Closing a bench vortex mixer from above, this part sits on a base 123 mm across its rounded square, whose edge lies 21.4 mm above the bench, with a lip 118 mm across up to 23.3 and 2.9 mm screws rising at (±47, ±36) from faces at 17; positions are from the bench and the central opening's axis. A rubber skirt 76 mm across fills the opening up to 33.2, and its 3 mm high bead, 79.8 mm across, is to be squeezed to 2.4 by a ring whose face lies at 24.3, with four 2.2 mm screws on the diagonals at 43.4 mm radius. Under the front, a white LED digit in a 9.6 x 10.4 mm light guide shines up at (6.3, -49.3), and two 8 mm touch springs with free tops at 29 stand at (20.3, -48.3) and (34.5, -48.3); no splash or ethanol may enter at digit or keys, and the yearly need is 10,000.

The digit and keys must work without openings, so the face stays whole. I mould it in light-diffusing white PC-ABS, 2 mm thick, and thin it to 0.9 mm over the digit so that the light comes through. The pocket there leaves 0.5 mm round the light guide.

Under each key a flat seat slopes 10 degrees with the face. Its centre at 26.1 presses the touch spring by 2.9 mm, which keeps the spring against the plastic.

Round the opening a collar reaches down to 26.7. Four bosses end at 24.3, so the ring lands on them and the bead is held at 2.4 mm however hard the screws are driven. Four longer bosses reach the base at 17, which leaves a 0.3 mm seam round the edge. All have cored pilot holes for thread-forming screws, 1.75 mm for the ring and 2.3 mm for the base. The side wall hangs outside the base's lip with about 0.4 mm of gap. Nothing is undercut, so the mould needs no slides.

The model, in CadQuery:

```python
"""Cover. The keys are capacitive, their outlines printed, and the digit shines through, so the face is unbroken."""

import cadquery as cq
from math import cos, pi, radians, sin, tan

HALF, FULL, HEIGHT = 61.5, 4.1, 42
SEAM, SEAM_GAP, WALL = 21.4, 0.3, 2
COVER_SIDE = [(SEAM + SEAM_GAP, HALF, FULL), (SEAM + 1.2, HALF - 0.03, FULL), (25.2, 61, FULL)]
COVER_EDGE = [COVER_SIDE[-1], (25.8, 60.6, FULL), (26.1, 60, FULL)]
COVER_TOP = [COVER_EDGE[-1], (27.7, 53, 2.9), (30.1, 45.5, 2.1), (33.5, 38, 2)]
CASE_SCREWS = [(x, y) for x in (-47, 47) for y in (-36, 36)]
CASE_JOINT = 17
SKIRT_R = 38
EDGE_Z = 33.2
CLAMP_Z = 26.7
RING_TOP = 24.3
BEAD_R = 39.9
RING_SCREW_R = 43.4
DIGIT = (6.3, -49.3)
SKIN, MASK_W, MASK_L = 0.9, 9.6, 10.4  # the cover is thinned over the digit, which glows through it
KEYS = [(20.3, -48.3), (34.5, -48.3)]  # minus and plus
BOARD_Z = 16.4
BOARD_T = 1.6
BOARD_TOP = BOARD_Z + BOARD_T
DISPLAY_H = 5.1
TOUCH_OD = 8
TOUCH_SEAT = cq.Location((0, 0, 26.1), (1, 0, 0), 10)  # slopes with the cover's face


def around(centre, r, count, start):
    turns = [radians(start + 360 * k / count) for k in range(count)]
    return [(centre[0] + r * cos(a), centre[1] + r * sin(a)) for a in turns]


RING_SCREWS = around((0, 0), RING_SCREW_R, 4, 45)


def outline(z, half, full):
    points = []
    for x, y in around((0, 0), 1, 32, 90):
        scale = half / (abs(x) ** full + abs(y) ** full) ** (1 / full)
        points.append(cq.Vector(x * scale, y * scale, z))
    tangent = cq.Vector(-half * pi / 16, 0, 0)
    edge = cq.Edge.makeSpline(
        points + points[:1], tangents=[tangent, tangent], parameters=list(range(33)), scale=False
    )
    return cq.Wire.assembleEdges([edge])


def lofted(rows, ruled=False):
    return cq.Workplane(obj=cq.Solid.makeLoft([outline(*row) for row in rows], ruled))


def turned(rows):
    """A round body from rows of (r, z)."""
    return cq.Workplane("XZ").polyline(rows).close().revolve(360, (0, 0, 0), (0, 1, 0))


def peg(d, z0, z1, draft=1):
    """d across at z0, narrowing toward z1."""
    return turned([(0, z0), (d / 2, z0), (d / 2 - abs(z1 - z0) * tan(radians(draft)), z1), (0, z1)])


def placed(body, places):
    """A copy of the body at each place."""
    return cq.Workplane("XY").pushPoints(places).eachpoint(lambda loc: body.val().moved(loc))


def under_cover(depth):
    """All that lies this far or more below the cover's face."""
    top = [(z - depth, half, full) for z, half, full in COVER_TOP]
    top[0] = (top[0][0], HALF - depth - 0.2, FULL)
    return lofted([(SEAM - 1, HALF - depth, FULL), top[0]]).union(lofted(top))


def mask_block(grow=0):
    profile = cq.Sketch().rect(MASK_W + 2 * grow, MASK_L + 2 * grow).vertices().fillet(1 + grow)
    return (
        cq.Workplane("XY", origin=(*DIGIT, BOARD_TOP + DISPLAY_H))
        .placeSketch(profile)
        .extrude(10, taper=1)
    )


cover_body = lofted(COVER_SIDE, ruled=True).union(lofted(COVER_EDGE)).union(lofted(COVER_TOP))

bead = (
    turned([(0, CLAMP_Z), (BEAD_R - 0.1, CLAMP_Z), (BEAD_R, 29.4), (BEAD_R + 1.8, 31), (0, HEIGHT)])
    .edges(cq.selectors.NearestToPointSelector((0, 0, 29.4)))
    .fillet(1)
)
touch_seats = [cq.Location((x, y, 0)) * TOUCH_SEAT for x, y in KEYS]

room = (
    under_cover(WALL)
    .cut(bead)
    .union(mask_block(0.5).intersect(under_cover(SKIN)))
    .cut(placed(peg(4.6, RING_TOP, HEIGHT, -0.7), RING_SCREWS))
    # flat seats for the touch springs
    .cut(placed(peg(TOUCH_OD + 2, 0, 3, -20), touch_seats))
    .union(placed(peg(TOUCH_OD + 2, 0, -2, -20), touch_seats))
)

cover = (
    cover_body
    .cut(room)
    .cut(turned([(0, CLAMP_Z), (SKIRT_R + 0.15, CLAMP_Z), (SKIRT_R, EDGE_Z), (BEAD_R, EDGE_Z), (0, HEIGHT)]))
    .union(placed(peg(5.8, CASE_JOINT, 26.5, -0.7), CASE_SCREWS))
    .cut(placed(peg(2.3, CASE_JOINT, 25.8, 0.5), CASE_SCREWS))
    .cut(placed(peg(1.75, RING_TOP, 29.5, 0.5), RING_SCREWS))
)

result = cover
```
